At the back of a robot's wrist motor, two 4 mm lines enter a thin steel sleeve that runs through the hollow shaft. Your part supports the sleeve's free end and leads the lines in without chafing.

Datum is the rear face of the encoder, 34 mm across, with two M2.5 screws on a 28.5 mm circle. The motor shaft, 14 mm, stands out 3.5 mm and carries a circlip that reaches 10.2 mm from the axis. It spins at up to 8,200 rpm and must not be touched. The sleeve is 10 mm outside and 9 mm inside, ends 7.2 mm behind the datum, and turns at up to 615° a second. The lines come from the side and flex as the wrist turns. There is a 56 mm bore round the part and 25 mm free behind it. Dry and indoors, twelve a year.

The part has to cover something fast, carry something slow and present a smooth mouth. Sintered PA12 does all three in one piece: it slides on steel, doesn't cut the lines, and needs no mould for twelve a year. It comes out grainy and true to only about 0.3 mm, so the mouth's rim must be sanded smooth, and its throat turned to size in one setting with the sleeve's bore.

It is a cup 34 mm across, like the encoder, held by the same two screws. A recess 24 mm wide and 4.5 mm deep clears the circlip by 1.8 mm and the shaft's end by 1 mm. It leaves 0.8 mm of wall beside the 2.9 mm screw holes; a recess of 24.4 mm would leave only 0.6 mm, too thin to sinter reliably.

Behind that, a 10.3 mm bore 3 mm long carries the sleeve with 0.15 mm of play all round. The screw holes let the cup sit 0.2 mm off centre, which is more than that, so the screws stay loose until the sleeve is in place, and are tightened then. At 615° a second the sleeve's surface moves at only 54 mm/s, so plain nylon will do. The bore ends in a step 0.3 mm beyond the sleeve, which hides its edge from the lines. For that the mouth is 8.4 mm wide; the two lines need 8 mm. If it were as wide as the sleeve's inside, 9 mm, the play would let the steel edge stand 0.15 mm proud and chafe them. At 8.4 mm the step still covers the edge by 0.15 mm when the sleeve lies right to one side. Sintering alone wouldn't hold that, hence the turning in one setting.

The mouth continues through a boss 20 mm across and 4 mm long. Its rim is rounded to 3.5 mm, so lines arriving from the side bend over a curve.

The model, in build123d:

```python
"""Wrist guide. z = 0 is the encoder's rear face; the cup is drawn downward from it, with the mouth at the bottom."""

import math
from collections import namedtuple
from build123d import *

Unit = namedtuple("Unit", "od ft pcd n m body depth outz bore shaft outd opcd on om ind ipcd im inz")
SIZE_14 = Unit(72, 7, 64, 8, 3, 52, 18, 24, 12, 16, 40, 31.5, 4, 5, 26, 20.5, 2.5, 23)  # the gear unit in front of the motor
Tail = namedtuple("Tail", "d bore collar flat race brake brake_h brake_pcd m encoder encoder_pcd groove clip clip_form sleeve")
TAIL_14 = Tail(14, 11, 15.8, 0.5, None, 44, 13, 39, 2.5, 34, 28.5, 13.4, 1, (3.5, 2.1, 1.7, 3.4, 3.3), (10, 9))  # the motor shaft's rear end, with its brake, encoder, circlip and sleeve
Drive = namedtuple("Drive", "unit can flange stator stack gap hub grip tail")
WRIST = Drive(SIZE_14, 56, 3, 50, 8, 35, 26, 16, TAIL_14)
GUIDE = (4.5, 7.5)
GUIDE_BOSS = (22, 4)
METRIC = {2.5: (0.45, 2.9, 4.5, 2), 3: (0.5, 3.4, 5.5, 2.5), 4: (0.7, 4.5, 7, 3), 5: (0.8, 5.5, 8.5, 4), 6: (1, 6.6, 10, 5),
          8: (1.25, 9, 13, 6), 10: (1.5, 11, 16, 8), 12: (1, 13, 18, 10), 16: (2, 17.5, 24, 14)}
DOWN = (Align.CENTER, Align.CENTER, Align.MAX)


def sin(a):
    return math.sin(math.radians(a))


def cos(a):
    return math.cos(math.radians(a))


def turn(point, a):
    return point[0] * cos(a) - point[1] * sin(a), point[0] * sin(a) + point[1] * cos(a)


def ring(d, n, start=None):
    """A bolt circle; it starts half a step off the x axis unless told otherwise."""
    return [turn((d / 2, 0), (180 / n if start is None else start) + k * 360 / n) for k in range(n)]


def above(z):
    return Plane.XY.offset(z)


def bore(face, d, depth, at=((0, 0),), lead=0):
    """Holes into a face, with a lead-in chamfer if asked."""
    with Locations(face), Locations(*at):
        Cylinder(d / 2, depth, align=DOWN, mode=Mode.SUBTRACT)
        if lead:
            Cone(d / 2, d / 2 + lead, lead, align=DOWN, mode=Mode.SUBTRACT)


def clear(face, m, depth, at):
    bore(face, METRIC[m][1], depth, at)


def spun(profile, at=Plane.XY, mode=Mode.ADD):
    """Revolves (radius, height) points about the plane's normal."""
    with BuildSketch(Plane(at.origin, at.x_dir, -at.y_dir), mode=Mode.PRIVATE) as half:
        Polygon(*profile, align=None)
    revolve(half.sketch, Axis(at.origin, at.z_dir), mode=mode)


d = WRIST

t, (z0, z1), end = d.tail, GUIDE, -GUIDE[1] - GUIDE_BOSS[1]
room, run = t.d / 2 + 5, t.sleeve[0] / 2 + 0.15  # a wider room would thin the wall beside the screw holes
boss, mouth = (10, t.sleeve[1] / 2 - 0.3) if d is WRIST else (GUIDE_BOSS[0] / 2 + 6, GUIDE_BOSS[0] / 2)  # narrower than the sleeve by twice its play, to hide its edge; turned in one setting with run
with BuildPart() as cup:
    spun([(room, 0), (t.encoder / 2, 0), (t.encoder / 2, -z1), (boss, -z1), (boss, end), (mouth, end), (mouth, -z1), (run, -z1), (run, -z0), (room, -z0)])
    if d is WRIST:
        fillet(cup.edges().group_by(Axis.Z)[0].sort_by(SortBy.RADIUS)[0], 3.5)
    clear(above(0), 2.5, z1, ring(t.encoder_pcd, 2))  # the screws are tightened with the sleeve in place

result = cup.part
```
